Padding is needed between a rigid leg orthosis and the outer side of the lower leg, from just above the ankle to the calf. With heights from the floor, the shell's inner face lies 44 mm from the leg's middle at 110 mm, 46 at 170, 50 at 230 and 54 at 290. Its front edge runs 18 mm ahead of the ankle axis at 109 mm, 13 at 165 and 20 at 280. Its rear edge sweeps back under the calf: seen from a centre 8 mm behind the ankle axis, it lies 73° from straight back at 105 mm, 60° at 176, 48° at 251 and 37° at 286. Another pad begins at 302 mm. The skin is warm and damp, the limb moves a little at each step, and three are needed a year.

The pad has to cover the shell right to its edges, or the rim would rub. I cut it from 4 mm foam sheet to the shell's own outline, from 109 mm up to the next pad at 302 mm.

The shell curves both round the leg and along it. A sheet rolls easily only one way, so I make the pad straight along its length: its back stands about 42 mm from the leg's middle at the bottom and 54 mm at the top. It then unrolls to a flat blank and needs no mould. The shell departs from that surface by up to about 4 mm, near the ankle, and the foam stretches into the difference when it is warmed and glued in. The pad has no holes.

The part in FreeCAD (millimetres):

```python
"""Lateral strut liner."""

import math
import FreeCAD as App
import Part
from FreeCAD import Vector

LINER = 4
STRUT_FORM = (2.2, (100, -35, 36, -42, 42), (302, -48, 69, -54, 54))
SHANK_BOTTOM, SHANK_TOP, SHIN_SEAM = 109, 458, -22
SHANK_FRONT_EDGE = ((-18, SHANK_BOTTOM), (-13, 165), (-14, 219), (-20, 280), (SHIN_SEAM, 330))
SHANK_TOP_EDGE = ((14, SHANK_TOP), (27, 452), (42, 438), (60, 432), (90, 431))
SHANK_ARCH = ((0, 302), (18, 300), (30, 294), (37, 286), (43, 273), (48, 251), (54, 211), (60, 176), (66, 146), (73, 105))  # under the calf: angle from the rear, height
SHANK_MIDDLE = (8, 0)
FAR = 200


def girth(row, t):
    """The point at parameter t (radians) on one row of a cast."""
    z, x0, x1, y0, y1, n = row
    along, across = (math.copysign(abs(v) ** (2 / n), v) for v in (math.cos(t), math.sin(t)))
    return Vector((x0 + x1) / 2 + (x1 - x0) / 2 * along, (y0 + y1) / 2 + (y1 - y0) / 2 * across, z)


def radial(angle, r, z):
    a = math.radians(angle)
    return Vector(SHANK_MIDDLE[0] + r * math.cos(a), SHANK_MIDDLE[1] + r * math.sin(a), z)


def spline(points, parameters=None):
    curve = Part.BSplineCurve()
    if parameters:
        curve.interpolate(Points=points, Parameters=parameters)
    else:
        curve.interpolate(points)
    return curve.toShape()


def shank_trim():
    front = [Vector(x, -FAR, z) for x, z in SHANK_FRONT_EDGE]
    top = [Vector(x, -FAR, z) for x, z in SHANK_TOP_EDGE]
    seam = [front[-1], Vector(SHIN_SEAM, -FAR, SHANK_TOP - 4), Vector(SHIN_SEAM + 4, -FAR, SHANK_TOP), top[0]]
    rear = [top[-1], Vector(90, -FAR, SHANK_BOTTOM), front[0]]
    edges = [spline(front)] + Part.makePolygon(seam).Edges + [spline(top)] + Part.makePolygon(rear).Edges
    return Part.Face(Part.Wire(edges)).extrude(Vector(0, 2 * FAR, 0))


def shank_arch():
    edge, low = [(-angle, z) for angle, z in SHANK_ARCH[:0:-1]] + list(SHANK_ARCH), SHANK_BOTTOM - 9
    sections = []
    for angle, z in edge:
        corners = [radial(angle, r, h) for r, h in ((20, low), (90, low), (90, z), (20, z))]
        sections.append(Part.makePolygon(corners + corners[:1]))
    return Part.makeLoft(sections, True, False, False, 8)


def ruling(form, first, last, share):
    """A straight line of a liner, that share of the way round it. It joins the points at which the two rows run the same way."""
    n, *rows = form
    turn, ends = math.radians(first + (last - first) * share), []
    for z, x0, x1, y0, y1 in rows:
        along = math.cos(turn) * ((x1 - x0) / (rows[1][2] - rows[1][1])) ** (1 / (n - 1))
        across = math.sin(turn) * ((y1 - y0) / (rows[1][4] - rows[1][3])) ** (1 / (n - 1))
        t = math.atan2(*(math.copysign(abs(v) ** (n / 2), v) for v in (across, along)))
        ends.append(girth((z, x0, x1, y0, y1, n), t))
    return ends


rows = zip(*[ruling(STRUT_FORM, -138, -22, k / 24) for k in range(25)])
lower, upper = [spline(list(row), [float(k) for k in range(25)]) for row in rows]
back = Part.makeRuledSurface(lower, upper)
back = max(back.common(shank_trim()).Faces, key=lambda f: f.Area)
back = max(back.cut(shank_arch()).Faces, key=lambda f: f.Area)

result = back.makeOffsetShape(-LINER, 1e-5, fill=True)
Part.show(result)
```
